- Protects a drone's carbon arm where it snaps into a plastic transport jaw.
- Arm: round tube, 39.9 mm outside.
- Jaw: 24 mm wide, bored 43.2 mm in the middle and about 44.5 mm at its faces. Its mouth narrows to 41.6 mm and springs open a little.
- Measured along the arm from the band's centre, the jaw's middle lies 8.5 mm one way on front arms and 8.5 mm the other way on rear arms. One band must suit both.
- Glued to the tube. Two 3 mm pins with round heads hold it as well, 10 mm either side of centre, on the side that faces out of the jaw.
- Squeezed through the mouth at every folding; sun, rain and pesticide.
- 12,000 a year, four on each aircraft.

Something softer than the carbon has to take the rubbing, and it must survive weather and washing. EPDM does, and a plain sleeve is easy to mould.

The jaw's bore sets the outside at 43 mm, which leaves 0.2 mm of play. On the tube that makes a wall of 1.5 mm. The mouth is 1.4 mm narrower than the band, so each side gives up to 0.7 mm, less whatever the jaw opens.

To cover the jaw fully on front and rear arms it would need 2 x (8.5 + 12) = 41 mm. I make it 38 mm: the last 1.5 mm of jaw is flared and stands clear of the tube anyway. The outer edges have 0.6 mm chamfers, so that they don't catch as the arm enters.

Two 3.2 mm holes through one side take the pins, which stop the band creeping along the tube.

CAD program (CadQuery, mm):

```python
"""Arm band. A hard rubber sleeve that keeps the jaw from scuffing the carbon."""

import cadquery as cq

TUBE_D = 40
BAND_L = 38
BAND_D = 43
BAND_PINS = (-10, 10)

# a ring, with its outer edges chamfered
band = (
    cq.Workplane("XY")
    .cylinder(BAND_L, BAND_D / 2)
    .faces("|Z")
    .edges()
    .chamfer(0.6)
    .faces(">Z")
    .workplane()
    .hole(TUBE_D)
)

# pin holes through the -Y wall only
pins = (
    cq.Workplane("XZ", origin=(0, -BAND_D / 2, 0))
    .pushPoints([(0, z) for z in BAND_PINS])
    .circle(3.2 / 2)
    .extrude(-3)
)

result = band.cut(pins)
```
